- Clamps the top of a rubber stone flap against the front lip of a flail mower's hood.
- The lip is 3 mm steel, 1,616 mm long and 48 mm deep. The flap is 5 mm rubber of the same length.
- Datum: middle of the lip's top edge. The lip has 22 holes for M8 bolts in 11 pairs, pitched 150 mm. In each pair one hole is 24 mm to one side and 19 mm down, the other 24 mm to the other side and 31 mm down.
- Stones strike the flap at up to 50 m/s. Branches and kerbs scrape the front.
- Flaps are replaced in the yard, so the clamp comes off and goes on again.
- One per machine, 150 a year.

Rubber tears out round single bolt heads, so the clamp has to press along the whole edge. A flat bar of the lip's full 1,616 mm does that.

The bolts are up to 102 mm apart. A thin strip would bow between them and let the rubber creep, so I use 4 mm S355. Its width is 36 mm, from 7 to 43 mm below the lip's top. That puts both rows of holes 12 mm from an edge and keeps the strip within the 48 mm lip.

The 22 holes are 9 mm, for M8. With that many holes, a laser-cut blank is quicker than drilled bar, and it needs no tool. The corners are rounded to 2 mm.

This is the foremost edge of the machine. Paint would soon be scraped off and rust would lock the nuts, so the strip is galvanised.

The part in build123d (millimetres):

```python
"""Front strip. The origin is the middle of the lip's top edge, moved 5 mm out to the flap's front face; y runs down the lip, z away from it."""

import math
from build123d import *

CLEAR = {4: 4.5, 6: 6.6, 8: 9, 10: 11, 12: 13.5, 14: 15.5, 16: 17.5, 20: 22}  # clearance holes
HEAD_Y = 815
HOOD_Y = HEAD_Y - 7
STRIP_T = 4
STRIP_W = 36
FRONT_FLAP_BOLTS = [(150 * k + step, drop) for k in range(-5, 6) for step, drop in ((-24, 19), (24, 31))]


def edges_through(corners, closed=False):
    """Lines through the corners, with a tangent arc at each corner that has a radius."""
    points, spans = [Vector(*c[:2]) for c in corners], []
    for k, corner in enumerate(corners):
        p = points[k]
        if len(corner) < 3 or not (closed or 0 < k < len(corners) - 1):
            spans.append((p, None, p))
            continue
        a, b = (points[k - 1] - p).normalized(), (points[(k + 1) % len(points)] - p).normalized()
        half, r = math.acos(a.dot(b)) / 2, corner[2]
        spans.append((p + a * r / math.tan(half), p + (a + b).normalized() * (r / math.sin(half) - r), p + b * r / math.tan(half)))
    edges = []
    for k, (start, middle, end) in enumerate(spans):
        if middle is not None:
            edges.append(Edge.make_three_point_arc(start, middle, end))
        if closed or k < len(spans) - 1:
            edges.append(Edge.make_line(end, spans[(k + 1) % len(spans)][0]))
    return edges


def upward(face):
    return face if face.normal_at().Z > 0 else -face


def outline(corners):
    return upward(Face(Wire(edges_through(corners, closed=True))))


def holes(d, places):
    with Locations(*places):
        Circle(d / 2, mode=Mode.SUBTRACT)


def oblong(u, v, r=0):
    return [(a, b, r) if r else (a, b) for a, b in ((u[0], v[0]), (u[1], v[0]), (u[1], v[1]), (u[0], v[1]))]


def about(size):
    return -size / 2, size / 2


def plate(corners, t, *drilled):
    """A flat plate; drilled: (diameter, places)."""
    with BuildPart() as flat:
        with BuildSketch():
            add(outline(corners))
            for d, places in drilled:
                holes(d, places)
        extrude(amount=t)
    return flat.part


result = plate(oblong(about(2 * HOOD_Y), (7, 7 + STRIP_W), 2), STRIP_T, (CLEAR[8], FRONT_FLAP_BOLTS))
```
